This rib stands just outboard of a wing joint and steadies the far end of a short locating dowel. Datum: the leading edge at this station, y aft, z from the chord line. The section is 429 mm long, 12% thick, with 2.8% camber at 40%; the outline comes as a file. Skins are 0.45 mm polycarbonate, glued on.

A carbon spar of 29.9 mm passes through at y = 175.8, z = 10. The dowel, 10 mm, ends in the rib at y = 325.8, z = 8. With full aileron it pushes the rib up or down by about 50 N. Two cables, 4 and 2.5 mm, pass at y = 237 and 227, z = 11. Glass tape is laid inside the leading edge and reaches 8 mm back from it. Foam fills the wing outboard of the rib. Some damp may get in at the joint. Two an aircraft, 120 a year, and every gram out here counts.

At 50 N the rib needs little strength; it has to hold its shape, locate two tubes and weigh next to nothing. Birch plywood of 3 mm, laser-cut and varnished, does that and glues to carbon, foam and skin alike.

The outline lies 0.55 mm inside the aerofoil: the skin plus 0.1 mm of glue. The nose is cut off 9 mm behind the leading edge to clear the tape, and the tail 12 mm ahead of the trailing edge, where the section gets too thin to be of use. Spar and dowel get holes 0.2 mm over size for glue.

Two tapered slots take out weight. They follow the aerofoil and leave a band under each skin, about 5 mm at the front slot's nose and 6 to 10 mm elsewhere. One runs from y = 18 to 153, the other from 198 to 311, with 7 to 8 mm of wood left beside the spar's hole. The rear slot is also the way through for both cables, so these need no holes of their own.

The part in FreeCAD (millimetres):

```python
"""Outer rib A, about its middle plane at x = 0. Here y runs aft from the leading edge at the wing's root, which lies 29.2 mm ahead of the leading edge at this rib; z is from the chord line."""

import math
import FreeCAD as App
import Part
from FreeCAD import Vector

WING_WALL = 0.45
RIB = 3
BOND = 0.1
TAPE_LAP = 8
LIP = 2.0  # upright rim of a skin, above its parting
ROOT_X = 315
JOINT_X = 1215
TIP_X = 2250
PLANFORM = [(ROOT_X, 0, 560), (JOINT_X, 27, 460), (TIP_X, 108, 388)]  # x, leading edge, trailing edge
THICKNESS, CAMBER = 0.12, 0.028
OUTER_SPAR = (29.9, 27, 205, 10)
DOWEL = (10, 6, 355, 8)
OUTER_RIBS = {"A": 1242, "C": 1620, "D": 1800}
TRAILING_ROOM = 12  # behind the rib
FAR = 1200


def cos(degrees):
    return math.cos(math.radians(degrees))


def mix(a, b, share):
    return a + (b - a) * share


def steps(a, b, count):
    return [mix(a, b, k / count) for k in range(count + 1)]


def row_at(rows, at):
    """The row at a station, on curves that pass through the given rows and never overshoot them."""
    places = [row[0] for row in rows]
    k = min(max(sum(place <= at for place in places) - 1, 0), len(rows) - 2)
    length = places[k + 1] - places[k]
    t = (at - places[k]) / length

    def slope(j, i):
        rates = [(rows[m + 1][i] - rows[m][i]) / (places[m + 1] - places[m]) for m in (j - 1, j) if 0 <= m < len(rows) - 1]
        return 2 * rates[0] * rates[-1] / (rates[0] + rates[-1]) if rates[0] * rates[-1] > 0 else 0

    return [mix(rows[k][i], rows[k + 1][i], t * t * (3 - 2 * t)) + length * t * (1 - t) * ((1 - t) * slope(k, i) - t * slope(k + 1, i)) for i in range(1, len(rows[0]))]


def pacing(rows):
    """Mean run along rows of points, so that the sections of a loft share their knots."""
    runs = []
    for row in rows:
        run = [0.0]
        for a, b in zip(row, row[1:]):
            run.append(run[-1] + (b - a).Length)
        runs.append(run)
    return [sum(column) / len(rows) for column in zip(*runs)]


def inset(grid, depth, side):
    """The points of a skin, moved inward along its normals. side: 1 for a skin that arches upward, -1 for one that hangs."""

    def rate(line, k):
        if 0 < k < len(line) - 1:
            before, after = line[k] - line[k - 1], line[k + 1] - line[k]
            return before * (after.Length / before.Length) + after * (before.Length / after.Length)
        way = 1 if k == 0 else -1
        return ((line[k + way] - line[k]).normalize() * 1.5 - (line[k + 2 * way] - line[k + way]).normalize() * 0.5) * way

    columns = list(zip(*grid))
    normals = [[rate(row, j).cross(rate(columns[j], i)).normalize() for j in range(len(row))] for i, row in enumerate(grid)]
    inward = -math.copysign(1, normals[len(grid) // 2][len(grid[0]) // 2].z) * side
    out = []
    for i, (row, ways) in enumerate(zip(grid, normals)):
        moved = [p + n * (inward * depth) for p, n in zip(row, ways)]
        for end in (0, -1):  # the rim is upright, so its inside lies a whole wall further in
            along = rate(columns[end], i)
            across = Vector(-along.y, along.x, 0).normalize()
            across = across * math.copysign(1, across.dot(row[len(row) // 2] - row[end]))
            short = depth - (moved[end] - row[end]).dot(across)
            for j in range(len(row) // 2):
                k = j if end == 0 else -1 - j
                moved[k] = moved[k] + across * (short * 0.6 ** j)
        out.append(moved)
    return out


def half_thickness(share):
    """NACA four-digit thickness, for a section as thick as it is long."""
    share = min(max(share, 0), 1)
    return 5 * (0.2969 * share ** 0.5 - 0.126 * share - 0.3516 * share ** 2 + 0.2843 * share ** 3 - 0.1036 * share ** 4)


def camber(share):
    return CAMBER * (1 - ((share - 0.4) / (0.4 if share < 0.4 else 0.6)) ** 2)


def wing_height(share, chord, side):
    return side * LIP + chord * (camber(share) + side * (THICKNESS - 2 * LIP / chord) * half_thickness(share))


def chord_shares(count=20):
    return [(1 - cos(a)) / 2 for a in steps(0, 180, count)]


def wing_edges(x):
    """Leading and trailing edge at x."""
    a, b = PLANFORM[:2] if x <= JOINT_X else PLANFORM[1:]
    return [mix(a[i], b[i], (x - a[0]) / (b[0] - a[0])) for i in (1, 2)]


def panel_grid(side):
    """The outer panel's upper or lower skin, with z from the chord plane; it runs on a little past both ends."""
    (front0, back0), (front1, back1), grid = wing_edges(JOINT_X), wing_edges(TIP_X), []
    for t in (-0.02, 0.5, 1.02):
        front, back = mix(front0, front1, t), mix(back0, back1, t)
        grid.append([Vector(mix(JOINT_X, TIP_X, t), mix(front, back, s), mix(wing_height(s, back0 - front0, side), wing_height(s, back1 - front1, side), t)) for s in chord_shares()])
    return grid


def panel_line(x, side):
    """Points (y, z) of the glue line under a skin at x."""
    first, _, last = inset(panel_grid(side), WING_WALL + BOND, side)
    x0, x1 = (sum(p.x for p in row) / len(row) for row in (first, last))
    points = [mix(a, b, (x - x0) / (x1 - x0)) for a, b in zip(first, last)]
    return [(p.y, p.z) for p in points]


def panel_wire(x):
    """The outline of the room between the panel's skins at x, drawn on the plane x = 0."""
    upper, lower = ([Vector(0, y, z) for y, z in panel_line(x, side)] for side in (1, -1))
    splines = []
    for row, side in ((upper, 1), (lower, -1)):
        curve = Part.BSplineCurve()
        curve.interpolate(Points=row, Parameters=pacing(panel_grid(side)))
        splines.append(curve.toShape())
    return Part.Wire([splines[0], Part.makeLine(upper[-1], lower[-1]), splines[1], Part.makeLine(lower[0], upper[0])])


def belt(a, ra, b, rb):
    """The outline round two circles."""
    run = (b - a).normalize()
    lean = math.degrees(math.acos((ra - rb) / (b - a).Length))
    up, down = (App.Rotation(Vector(1, 0, 0), angle).multVec(run) for angle in (lean, -lean))
    return Part.Face(Part.Wire([
        Part.Arc(a + up * ra, a - run * ra, a + down * ra).toShape(),
        Part.makeLine(a + down * ra, b + down * rb),
        Part.Arc(b + down * rb, b + run * rb, b + up * rb).toShape(),
        Part.makeLine(b + up * rb, a + up * ra),
    ]))


def lightening(x, y0, y1, web):
    """A slot between y0 and y1 that follows the aerofoil at a web's distance."""
    upper, lower = (panel_line(x, side) for side in (1, -1))
    ends = []
    for y, way in ((y0, 1), (y1, -1)):
        centre = y
        for _ in range(4):
            top, bottom = row_at(upper, centre)[0], row_at(lower, centre)[0]
            radius = max((top - bottom) / 2 - web, 3)
            centre = y + way * radius
        ends += [Vector(0, centre, (top + bottom) / 2), radius]
    return belt(*ends)


def rib(outline, thickness, nose, back, tubes, slots):
    """A flat rib across x, about its middle plane; nose, back: where it starts and ends."""
    half = Vector(thickness / 2, 0, 0)
    part = outline.extrude(half).fuse(outline.extrude(half * -1))
    part = part.common(Part.makeBox(2 * thickness, back - nose, 2 * FAR, Vector(-thickness, nose, -FAR)))
    for d, _, y, z in tubes:
        part = part.cut(Part.makeCylinder(d / 2 + BOND, 2 * thickness, Vector(-thickness, y, z), Vector(1, 0, 0)))
    for slot in slots:
        part = part.cut(slot.translated(Vector(-thickness, 0, 0)).extrude(Vector(2 * thickness, 0, 0)))
    return part


letter = "A"

x = OUTER_RIBS[letter] + RIB / 2
front, back = wing_edges(x)
tubes = [OUTER_SPAR, DOWEL]
back -= TRAILING_ROOM
slots = [lightening(x, front + 18, 182, 6), lightening(x, 227, min(back - 8, 340), 6)]
nose = front + TAPE_LAP + 1  # what lies ahead is cut off for the tape

result = rib(Part.Face(panel_wire(x)), RIB, nose, back, tubes, slots)
Part.show(result)
```
